A robot's load deck turns on a slewing bearing. This part joins the deck to the bearing's turning outer ring and takes the drive.

Datum: bearing axis and the top face of its outer ring, mm.
- Outer ring: 205 across, eight M6 threads on a circle of 190, the first at 0°.
- The inner ring, up to 167.5 across, stands still.
- Pinion: 20 teeth, module 2, 20°, axis 140 from the bearing's. Its teeth reach from −2.5 to 10.5.
- Deck: seats at 13.5 on a ring between 202 and 228 across, with eight M6 screws from above on a circle of 216, the first at 22.5°.
- A proximity switch with a range of 2 looks up from −7 at radius 110 and must see steel once a turn.
- Torque 34 N m, peaks of 100; the deck brings down 1.6 kN.

Indoor use. Volume: 300 a year.

The centre distance fixes the gear: 2 × 140 / 2 − 20 = 120 teeth. At the peak the teeth carry 100 / 0.12 = 833 N. A width of 12 mm gives a root stress of 833 / (12 × 2 × 0.44) = 79 MPa, which C45 bears easily. The flanks are the closer limit: their pressure is 190 × 2.5 × √(833 / (12 × 40) × 140 / 120) = 676 MPa at the peak and 394 at 34 N m, and unhardened C45 lasts at about 550. So C45 is enough without hardening as long as the peaks stay occasional. The blank is turned from a ring, drilled and tapped, then hobbed.

A lip 2 mm deep fits round the bearing's outer ring and centres the gear, so the screws don't have to. A 6 mm web lies on the ring under the eight bearing screws. Its bore of 172 mm keeps off the still inner ring.

Outside the web a boss rises to the deck's seat and holds the eight deck threads. The bearing screws' heads stand inside that boss and end 1.5 mm below the deck. The two screw patterns are half a step apart. One M4 thread at radius 110 takes a screw whose head is the switch's target.

The part in CadQuery (millimetres):

```python
"""Slewing gear. Its underside is on z = 0, 2 below the top face of the bearing's outer ring."""

import math
import cadquery as cq

DECK_Z = 210
DECK_RECESS = 1.5
LEAD_IN = 0.5
FRAME_Z = 161
FRAME_T = 12
FRAME_TOP = FRAME_Z + FRAME_T
RING_D = 205
RING_H = 25
RING_OUT_R = 95
REGISTER_PLAY = 0.06
MODULE = 2
GEAR_TEETH = 120
BACKLASH = 0.1
GEAR_W, GEAR_LIP, GEAR_WEB, GEAR_BORE, GEAR_BOSS, DECK_SCREW_R, ZERO_R = 12, 2, 6, 172, (202, 228), 108, 110
GEAR_Z = FRAME_TOP + RING_H - GEAR_LIP
CLEAR = {3: 3.4, 4: 4.5, 5: 5.5, 6: 6.6, 8: 9}


def ring_of(radius, count, start=0.0):
    """Points evenly spaced on a circle."""
    angles = [math.radians(start + 360 * k / count) for k in range(count)]
    return [(radius * math.cos(a), radius * math.sin(a)) for a in angles]


GEAR_SCREWS = ring_of(RING_OUT_R, 8)
DECK_SCREWS = ring_of(DECK_SCREW_R, 8, 22.5)


def gear_outline(teeth):
    """Involute teeth of 20 degrees, the first on +x."""
    pitch = MODULE * teeth / 2
    base, root, tip = pitch * math.cos(math.radians(20)), pitch - 1.25 * MODULE, pitch + MODULE
    involute = lambda r: math.tan(math.acos(base / r)) - math.acos(base / r)
    half = lambda r: (math.pi * MODULE / 2 - BACKLASH) / (2 * pitch) + involute(pitch) - involute(r)
    at = lambda r, a: (r * math.cos(a), r * math.sin(a))
    middle, step = (root + tip) / 2, 2 * math.pi / teeth
    outline = cq.Workplane("XY").moveTo(*at(root, -half(root)))
    for a in (k * step for k in range(teeth)):
        outline = (
            outline
            .threePointArc(at(middle, a - half(middle)), at(tip, a - half(tip)))
            .threePointArc(at(tip, a), at(tip, a + half(tip)))
            .threePointArc(at(middle, a + half(middle)), at(root, a + half(root)))
            .threePointArc(at(root, a + step / 2), at(root, a + step - half(root)))
        )
    return outline.close()


GEAR_TOP = DECK_Z + DECK_RECESS - GEAR_Z


def gear_section():
    """The section of the blank, 1 larger in radius than the teeth."""
    blank, lip = MODULE * (GEAR_TEETH + 2) / 2 + 1, (RING_D + REGISTER_PLAY) / 2
    inner, outer = (d / 2 for d in GEAR_BOSS)
    return cq.Workplane("XZ").polyline([
        (lip, LEAD_IN),
        (lip + LEAD_IN, 0),
        (blank, 0),
        (blank, GEAR_W),
        (outer, GEAR_W),
        (outer, GEAR_TOP - LEAD_IN),
        (outer - LEAD_IN, GEAR_TOP),
        (inner + LEAD_IN, GEAR_TOP),
        (inner, GEAR_TOP - LEAD_IN),
        (inner, GEAR_LIP + GEAR_WEB),
        (GEAR_BORE / 2, GEAR_LIP + GEAR_WEB),
        (GEAR_BORE / 2, GEAR_LIP),
        (lip, GEAR_LIP),
    ]).close()


part = gear_section().revolve(360, (0, 0, 0), (0, 1, 0))
part = part.intersect(gear_outline(GEAR_TEETH).extrude(GEAR_TOP))
for places, d in ((GEAR_SCREWS, CLEAR[6]), (DECK_SCREWS, 6), ([(0, -ZERO_R)], 4)):
    part = part.cut(cq.Workplane("XY").pushPoints(places).circle(d / 2).extrude(GEAR_TOP))

result = part
```
